- Closes the underside of a drone's hollow rear arm, over its motor and gear. 600,000 a year.
- Datum: rotor axis at the arm's underside; x outward, z up.
- Pod outline: radius 9.6 mm about the axis, joined to 8.6 mm about x = 3.9. Its outer wall, near x = 12, has a notch 4.4 mm wide and 3.6 mm high.
- The beam's opening is 8.9 mm wide and ends at x = -52.
- Bosses with 1.14 mm holes: at x = -11, y = ±6.6, faces at z = 0; at x = -46, y = 0, face at z = 2.2.
- Motor: 8 mm across, axis along x at z = 5.7, from x = -25.7 to -9.7. It must not drop out of its grips.
- Rotor shaft: lower end at z = 0.4. A blow from above may push it down by 0.2 mm at most. The rotor's hub, pressed on the shaft, meets the arm's upper bush after 0.05 mm.
- Gear: 15.1 mm across, underside at z = 2; its 3.6 mm hub reaches z = 0.4.
- The floor is 7.5 mm below the datum; the arm may touch it when the aircraft rocks.

One ABS moulding does four jobs here: lid, motor support, second shaft stop and bumper. A 1 mm plate lies under the pod, with ears for two 1.4 mm tapping screws. A strip 8.6 mm wide continues inside the beam, flush with its underside, to a third screw whose head sinks into a raised seat. A key 4.1 mm wide enters the pod's notch and holds the outer end in line.

Two saddles, 1.2 mm thick, rise from the strip at x = -21.6 and -15.8. They follow the motor with 0.1 mm of play, so it can't leave its grips, yet the cover isn't forced off its screws.

Under the shaft stands a 1.4 mm pip, 0.25 mm high. It leaves 0.15 mm, but it can't take a blow, as the plate has no screw beyond x = -11. Even if the plate were held rigidly up to the strip's end, 7 mm from the shaft, it would give 7³ / (3 × 2300 × 1.33) = 0.04 mm per newton (ABS, 1 mm thick, about 16 mm wide), and pass the 0.2 mm allowed at about 1.3 N. The hub takes the blow instead: it lands on the upper bush after 0.05 mm. The pip only backs it up.

A tapered foot, 3 mm high, hangs below the plate. It clears the floor by 3.5 mm at rest and touches first when the aircraft rocks. Everything stands along the draw, so two mould halves are enough.

The part in build123d (millimetres):

```python
"""Rear arm cover."""

import functools
from collections import namedtuple
from math import atan2, cos, radians, tan
from build123d import *

WALL = 1.1
THIN_WALL = 0.9
RIB = 1.2
LEAST_DRAFT = 0.6
Screw = namedtuple("Screw", "d pilot clear well")
SMALL = Screw(1.4, 1.1, 1.6, 3.0)
BOSS_D = 3.4
ROTOR_Y = 66
ARM_W = 11
STRIP_END = -51.5
Arm = namedtuple("Arm", "y z sweep fold hinge gate beam_end neck_z neck_front neck_back plan")
FRONT = Arm(-ROTOR_Y, 29.5, -26, 115, (-76, 5), -45, -56, 2.9, -5.5, 4,
            [(-5, -5.5), (-5, 5.5), (-53, 5.5), (-55.5, 4), (-74, 4), (-77, 1), (-73, -5.5)])
POD_R = 9.6
BULGE_X = 3.9
BULGE_R = 8.6
KEY_W, KEY_H, KEY_X = 4.4, 3.6, 11.45
VENT_X = -18.7
VENT_PITCH = 5.8
COVER_SCREWS = [(-11, 6.6), (-11, -6.6)]
BEAM_SCREW, BEAM_SEAT = (-46, 0), 1.2
LEG_SCREW = (9.7, 0)  # on the front arms, against a knock on the leg
COVER_H = 1
LEG_TOP, LEG_TIP = (4, 8, 10.8), (2.9, 5.1, 6.6)  # centre, size along and across the arm
FOOT_D, FOOT_H = 3.6, 3
MOTOR_D = 8
MOTOR_Z = 5.7
SADDLE_PLAY = 0.1
CRADLES = (VENT_X - VENT_PITCH / 2, VENT_X + VENT_PITCH / 2)
CROWN_HUB_D = 3.6
SHAFT_Z = 0.4
PIP_D, PIP_GAP = 1.4, 0.15  # on the cover, under the shaft's end


def slope(angle):
    return tan(radians(angle))


def outline(corners, z=0, inset=0):
    """The face at height z inside corners (x, y, radius), taken anticlockwise and moved in by inset."""
    points = [Vector(c[0], c[1], z) for c in corners]
    turns = []
    for k, corner in enumerate(corners):
        come, go = (points[k] - points[k - 1]).normalized(), (points[(k + 1) % len(points)] - points[k]).normalized()
        turn = atan2(come.cross(go).Z, come.dot(go))
        inward = Vector(-come.Y - go.Y, come.X + go.X).normalized()
        tip, way = points[k] + inward * (inset / cos(turn / 2)), 1 if turn > 0 else -1
        r = max(corner[2] - way * inset, 0.3) if corner[2:] and corner[2] else 0
        run = r * tan(abs(turn) / 2)
        turns.append((tip - come * run, tip + inward * (way * r * (1 / cos(turn / 2) - 1)), tip + go * run, r))
    edges = []
    for k, (start, middle, end, r) in enumerate(turns):
        edges += [Edge.make_three_point_arc(start, middle, end)] if r else []
        edges.append(Edge.make_line(end, turns[(k + 1) % len(turns)][0]))
    return Face(Wire(edges))


def between(*faces):
    return Solid.make_loft([f.outer_wire() for f in faces], ruled=True)


def prism(corners, z0, z1, draft=0, inset=0):
    """An outline drawn from z0 to z1, narrowing by the draft on its way."""
    return between(outline(corners, z0, inset), outline(corners, z1, inset + abs(z1 - z0) * slope(draft)))


def block(x0, x1, y0, y1, z0, z1, draft=0, r=0):
    return prism([(x0, y0, r), (x1, y0, r), (x1, y1, r), (x0, y1, r)], z0, z1, draft)


def peg(d, z0, z1, at=(0, 0), draft=0):
    """A round boss or core pin of diameter d at z0, narrowing by the draft toward z1."""
    plane, height = Plane((*at, z0), z_dir=(0, 0, z1 - z0)), abs(z1 - z0)
    return Solid.make_cone(d / 2, d / 2 - height * slope(draft), height, plane) if draft else Solid.make_cylinder(d / 2, height, plane)


def rod(d, start, end, draft=0):
    way = Vector(end) - Vector(start)
    return peg(d, 0, way.length, draft=draft).moved(Plane(start, z_dir=way).location)


def motor_room(x, play):
    return rod(MOTOR_D + 2 * play, (x - 2, 0, MOTOR_Z), (x + 2, 0, MOTOR_Z))


def leg(z0, z1, inset=0):
    """The oval front leg between two heights; with an inset, its core."""
    sections = []
    for z in (z0, z1):
        share = (-COVER_H - z) / (FRONT.z - COVER_H)
        x, along, across = (a + (b - a) * share for a, b in zip(LEG_TOP, LEG_TIP))
        x0, x1, y, r = x - along / 2, x + along / 2, across / 2, along * 0.44
        sections.append(outline([(x0, -y, r), (x1, -y, r), (x1, y, r), (x0, y, r)], z, inset))
    return between(*sections)


def arm_cover(with_leg):
    strip = ARM_W / 2 - WALL - 0.1
    with BuildPart() as cover:
        # a plate under the pod, with ears for two screws and the key that clocks it
        with BuildSketch():
            Circle(POD_R - 0.2)
            with Locations((BULGE_X, 0)):
                Circle(BULGE_R - 0.2)
            with Locations((COVER_SCREWS[0][0], 0)):
                SlotCenterToCenter(2 * COVER_SCREWS[0][1], BOSS_D + 0.2, rotation=90)
            with Locations((-8, 0)):
                Rectangle(4, 2 * COVER_SCREWS[0][1])
        extrude(amount=-COVER_H)
        add(block(KEY_X, KEY_X + WALL, 0.15 - KEY_W / 2, KEY_W / 2 - 0.15, 0, KEY_H - 0.15, LEAST_DRAFT))
        add(block(KEY_X, KEY_X + WALL, 0.15 - KEY_W / 2, KEY_W / 2 - 0.15, 0, -COVER_H))
        # a pip that backs up the rotor shaft's end, and a strip that closes the beam, with saddles that back the motor up
        add(peg(PIP_D, 0, SHAFT_Z - PIP_GAP))
        add(block(STRIP_END, -7, -strip, strip, 0, COVER_H))
        for x in CRADLES:
            add(block(x - RIB / 2, x + RIB / 2, -3.4, 3.4, COVER_H, 3).cut(motor_room(x, SADDLE_PLAY)))
        add(peg(SMALL.well + 2 * COVER_H, COVER_H, BEAM_SEAT + COVER_H, BEAM_SCREW))
        add(peg(SMALL.well, 0, BEAM_SEAT, BEAM_SCREW), mode=Mode.SUBTRACT)
        add([peg(SMALL.clear, -COVER_H, 3, at) for at in (*COVER_SCREWS, BEAM_SCREW)], mode=Mode.SUBTRACT)
        if with_leg:
            add(leg(-COVER_H, -FRONT.z))
            fillet(cover.edges().group_by(Axis.Z)[0], 0.8)
            # a spigot that enters the pod and stiffens the plate round the leg
            add(peg(2 * (POD_R - WALL - 0.1), 0, COVER_H).cut(peg(CROWN_HUB_D + 1, 0, COVER_H), peg(BOSS_D + 0.3, 0, COVER_H, LEG_SCREW)))
            add(leg(COVER_H + 0.5, 1.2 - FRONT.z, THIN_WALL), mode=Mode.SUBTRACT)
            add(peg(SMALL.clear, -COVER_H, 0.1, LEG_SCREW), mode=Mode.SUBTRACT)
        else:
            add(peg(FOOT_D, -COVER_H, -COVER_H - FOOT_H, (LEG_TIP[0], 0), 20))
    return cover.part


@functools.cache
def make_rear_arm_cover():
    return arm_cover(with_leg=False)


result = make_rear_arm_cover()
```
